Over each roller brush of a solar panel washer lies a cover that keeps spray and dirt from flying up. Measured from the roller's axis, the bristles reach 80 mm. The end plates' inner faces stand 300 mm to either side and can hold the cover in grooves up to 6 mm deep. A hollow wall behind the roller, from 87 to 107 mm back, ends 62 mm above the axis, and the cover must meet it. Two clamps, 105 mm either side of the middle, brace a spray pipe against the cover's front edge, which therefore has to be stiff. Nothing may stand more than 108 mm above the roller's axis. The robots need 80 a year; hand-guided brushes of other lengths will use the same cover in far greater numbers.

Several lengths and one shape call for an extrusion: one die serves every brush, and each cover is just sawn off and anodised. In 6063 the skin can be 1.5 mm thick.

The arc has an outer radius of 102 mm. At the rear it runs into a flat top that falls from 78 to 76 mm, turns down flush with the wall's back, and ends in a 10 mm foot just above the wall's top. The front edge is the loaded one, so it swells to a hollow nose 8 mm thick with 1.5 mm skins. It is stiff without much metal, and the clamps can cup it. The nose's underside lies at 94 mm radius, 14 mm clear of the bristles. The length is 611.4 mm: each end enters its groove by 5.7 mm and keeps 0.3 mm of play, and no screws are needed.

The part in FreeCAD (millimetres):

```python
"""Hood. The roller's axis is Z, its middle the origin; Y points up and X to the front."""

import math
import FreeCAD as App
import Part
from FreeCAD import Vector

WALL_L = 600
WALL_U = -107
WALL_TOP = 62
HOOD_R, HOOD_T, HOOD_NOSE, HOOD_FROM, HOOD_BAND, HOOD_TO, HOOD_SHELF, HOOD_CORNER = 102, 1.5, 8, 66, 78, 130, 76, 10
HOOD_SEAM = 1.2
GROOVE, GROOVE_PLAY = 6, 0.3  # the hood's seat in the end plates


def polar(r, angle, centre=Vector(0, 0, 0)):
    return centre + Vector(r * math.cos(math.radians(angle)), r * math.sin(math.radians(angle)), 0)


def arc(r, start, end, centre=Vector(0, 0, 0)):
    return Part.Arc(polar(r, start, centre), polar(r, (start + end) / 2, centre), polar(r, end, centre)).toShape()


def arc_slot(centre, r, start, span, width, pin):
    """A curved slot, here the hollow of the nose. With width and pin equal, its round ends are centred at start and at start + span."""
    short = math.degrees((width - pin) / 2 / r)
    first, last = start + short, start + span - short
    return Part.Face(Part.Wire([
        arc(r + width / 2, first, last, centre),
        arc(width / 2, last, last + 180, polar(r, last, centre)),
        arc(r - width / 2, last, first, centre),
        arc(width / 2, first - 180, first, polar(r, first, centre)),
    ]))


def hood_outline():
    inner, lip = HOOD_R - HOOD_T, HOOD_R - HOOD_NOSE
    foot, corner = WALL_TOP + 0.5, Vector(WALL_U + HOOD_CORNER, HOOD_SHELF - HOOD_CORNER, 0)
    wall = Part.makePolygon([
        Vector(WALL_U, corner.y, 0),
        Vector(WALL_U, foot, 0),
        Vector(corner.x, foot, 0),
        Vector(corner.x, foot + HOOD_T, 0),
        Vector(WALL_U + HOOD_T, foot + HOOD_T, 0),
        Vector(WALL_U + HOOD_T, corner.y, 0),
    ])
    return Part.Face(Part.Wire([
        arc(HOOD_R, HOOD_FROM, HOOD_TO),
        Part.LineSegment(polar(HOOD_R, HOOD_TO), Vector(corner.x, HOOD_SHELF, 0)).toShape(),
        arc(HOOD_CORNER, 90, 180, corner),
        *wall.Edges,
        arc(HOOD_CORNER - HOOD_T, 180, 90, corner),
        Part.LineSegment(Vector(corner.x, HOOD_SHELF - HOOD_T, 0), polar(inner, HOOD_TO + 0.5)).toShape(),
        arc(inner, HOOD_TO + 0.5, HOOD_BAND),
        Part.LineSegment(polar(inner, HOOD_BAND), polar(lip, HOOD_BAND)).toShape(),
        arc(lip, HOOD_BAND, HOOD_FROM),
        arc(HOOD_NOSE / 2, HOOD_FROM - 180, HOOD_FROM, polar(HOOD_R - HOOD_NOSE / 2, HOOD_FROM)),
    ]))


HOOD_L = WALL_L + 2 * (GROOVE - GROOVE_PLAY)

length = Vector(0, 0, HOOD_L)
hood = hood_outline().extrude(length)
hollow = arc_slot(Vector(0, 0, 0), HOOD_R - HOOD_NOSE / 2, HOOD_FROM, HOOD_BAND - HOOD_FROM - 2.6, HOOD_NOSE - 2 * HOOD_T, HOOD_NOSE - 2 * HOOD_T)
hood = hood.cut(hollow.extrude(length))
# a fine groove in the outer face marks off the nose
hood = hood.cut(Part.makeCylinder(HOOD_SEAM / 2, HOOD_L, polar(HOOD_R, HOOD_BAND - 0.6)))

result = hood.translated(Vector(0, 0, -HOOD_L / 2))
Part.show(result)
```
